A robot's head turns on a vertical tube, and this part holds the tube's bearings on the neck deck. One a year.

Datum: the deck's top face and the tube's axis. The tube is 25 mm in diameter and runs in two 6805 bearings (25 × 37 × 7), the lower from 0 to 7 mm and the upper from 29 to 36 mm. Above them it is 28.5 mm thick. A 6 mm pin sticks out of its front at 42.5 mm height, to 22 mm from the axis; the head must stop when it has turned 93 degrees either way.

The deck has a 35 mm opening and four tapped M4 holes on a 58 mm circle, at front, back and sides. A toothed belt below pulls toward the front, and is tightened by moving this part a little. A rubber bellows with a stretchy 68.5 mm cuff must grip it.

Someone may push the head with 100 N, 181 mm above the deck.

The push decides the bearing spacing: 100 × (181 - 3.5) / 29 = 612 N on the upper bearing, which a 6805 carries easily. Both seats lie in one 37 mm bore, turned in one clamping from 6061, so they line up. A 3 mm lip with a 33 mm hole holds the upper outer ring and clears the tube.

The barrel is 45 mm outside, 4 mm of wall round the bearings. Its flange is 70 mm across and 10 mm thick, so the 68.5 mm cuff stretches over it; a 2 mm chamfer lets the rubber slide on.

There is no pilot, because the housing has to slide. Four 5.5 mm holes give M4 screws room for the belt's adjustment.

A rim 7 mm high stands on top. A gap milled into it lets the pin swing, and the piece left at the back stops it at 93 degrees each way. Overall height is 46 mm.

The part in OpenSCAD (millimetres):

```openscad
/*
Neck housing. The origin lies on the tube's axis at the deck's top face, z up.

It is drawn turned: the robot's front, and with it the middle of the stop's gap, lies at -135 degrees from +x.
Turn it by +45 degrees about z to set it on the deck, with the front at -y.
*/

$fn = 180;
eps = 0.01;

CLEAR = 5.5;  // M5, ISO 273 medium
BEARING = 37;  // 6805, outside
TIGHT = 0.01;
LIP = 3;
NECK_TURN = 90;
OVERRUN = 3;
STOP_PIN = 6;
STOP_RIM = 7;
NECK_CLOCK = 45;
STOP_GAP = [for (s = [-1, 1]) -90 - NECK_CLOCK + s * (NECK_TURN + OVERRUN)];
LEAD = 0.5;  // lead-in chamfer

depth = 36;
outside = 45;
flange = 70;
flange_thickness = 10;
flange_pcd = 58;
hole = 33;
edge = 2;  // the bellows' cuff slides over the neck's edge
seat = (BEARING - TIGHT) / 2;
end = depth + LIP + STOP_RIM;


module circle_of(d, count = 4, start = 45) {
    for (k = [0 : count - 1])
        rotate(start + 360 * k / count) translate([d / 2, 0, 0]) children();
}


// The room between two radii that a dog sweeps as it turns about the origin from one angle to the other.
module swing_room(width, r0, r1, angles, steps = 96) {
    function on(r, a) = r * [cos(a), sin(a)];
    function spread(r) = asin(width / 2 / r);
    a0 = angles[0] - spread(r1);
    a1 = angles[1] + spread(r1);
    polygon([
        for (i = [0 : steps]) on(r1, a0 + (a1 - a0) * i / steps),
        on(r0, angles[1] + spread(r0)),
        [0, 0],
        on(r0, angles[0] - spread(r0))
    ]);
}


module housing_profile() {
    polygon([
        [flange / 2 - LEAD, 0],
        [flange / 2, LEAD],
        [flange / 2, flange_thickness - edge],
        [flange / 2 - edge, flange_thickness],
        [outside / 2, flange_thickness],
        [outside / 2, end - LEAD],
        [outside / 2 - LEAD, end],
        [hole / 2, end],
        [hole / 2, depth],
        [seat, depth],
        [seat, LEAD],
        [seat + LEAD, 0]
    ]);
}


difference() {
    rotate_extrude() housing_profile();

    // Wide for M4: the housing slides to tension the belt.
    circle_of(flange_pcd)
        translate([0, 0, -eps]) cylinder(d = CLEAR, h = flange_thickness + 2 * eps);

    translate([0, 0, end - STOP_RIM])
        linear_extrude(STOP_RIM + eps)
            swing_room(STOP_PIN, hole / 2 - 1, outside, STOP_GAP);
}
```
